Design the dark, shining pupil of a plush dog's eye. It sits in a separate glitter cup and also holds that cup on the face. Heights are from the outer face of the cloth.

- Cup: seat 13.3 mm across, floor at 1.2 mm, edge at 2.8 mm, with a 5.8 mm hole through its floor.
- Cloth: 1 mm of knit, nipped to 0.75 mm, with a 5 mm hole that stretches.
- Lock washer behind the cloth: four fingers that close to 4.46 mm at 7.25 mm below zero. It needs a shoulder there, and a spare one for thicker cloth.
- A child may pull it with 90 N; it is small enough to swallow.
- Room: up to 7 mm above the cloth, and 14 mm below it.
- 200,000 a year, with no visible mark on the front.

Depth and shine come from a clear-grade plastic, coloured black: acrylic, injection moulded in one piece with its post.

The lens is 13 mm across, which leaves 0.15 mm all round in the cup. Its side is upright up to the cup's edge at 2.8 mm, and from there it domes to 5.2 mm. A small flat on the side takes the gate, so its mark has 0.5 mm of room inside the cup's wall and stays off the front.

The 5.5 mm post passes the cup's hole and is gripped by the knit. It necks to 4.4 mm and has two barbs, 1.6 mm apart; the first shoulder is 7.27 mm below the cloth's face. A 2 mm bore thins the post, so that the lens above it sinks less.

At the narrowest waist, 4.2 mm, the stress is 90 / 10.7 = 8.4 MPa. Acrylic is brittle, so the pull test should include a knock first.

CAD program (build123d, mm):

```python
"""Eye."""

from build123d import *

CLOTH = 1  # knitted backing with its pile pressed flat
GATE_FLAT = 0.35
PUPIL_D = 13
EYE_HIGH = 5.2
IRIS_HIGH = 2.8
IRIS_FLOOR = 1.2
POST_D, POST_NECK, POST_CORE, POST_BARB, POST_BARBS = 5.5, 4.4, 2, 1.6, 2
WASHER_HIGH = 6.5
NIP = 0.25  # by which the lock washer squeezes the cloth


def turned(*points):
    """Revolves the outline (radius, height) about Z."""
    with BuildPart() as body:
        with BuildSketch(Plane.XZ):
            Polygon(*points, align=None)
        revolve(axis=Axis.Z)
    return body.part


WASHER_Z = NIP - CLOTH
POST_CATCH = WASHER_Z - WASHER_HIGH - 0.02
POST_END = POST_CATCH - POST_BARBS * POST_BARB


def barbed_post(top):
    """It passes the cloth, and the lock washer ratchets over its barbs until the cloth is nipped."""
    neck, full = POST_NECK / 2, POST_D / 2
    barbs = [point for z in (POST_CATCH - k * POST_BARB for k in range(POST_BARBS)) for point in ((full, z), (full, z - 0.3), (neck - 0.1, z - POST_BARB))]
    core = [(POST_CORE / 2, POST_END), (POST_CORE / 2 - 0.1, top - 1), (0, top - 1)]
    return turned((0, top), (full + 0.06, top), (full, -CLOTH), (full, POST_CATCH + 2.5), (neck, POST_CATCH), *barbs, *core)


with BuildPart() as eye:
    with BuildSketch(Plane.XZ):
        with BuildLine():
            Polyline((0, EYE_HIGH), (0, IRIS_FLOOR), (PUPIL_D / 2, IRIS_FLOOR), (PUPIL_D / 2 - 0.03, IRIS_HIGH))
            TangentArc((0, EYE_HIGH), (PUPIL_D / 2 - 0.03, IRIS_HIGH), tangent=(1, 0))
        make_face()
    revolve(axis=Axis.Z)
    split(bisect_by=Plane.YZ.offset(GATE_FLAT - PUPIL_D / 2))
    add(barbed_post(IRIS_FLOOR))

result = eye.part
```
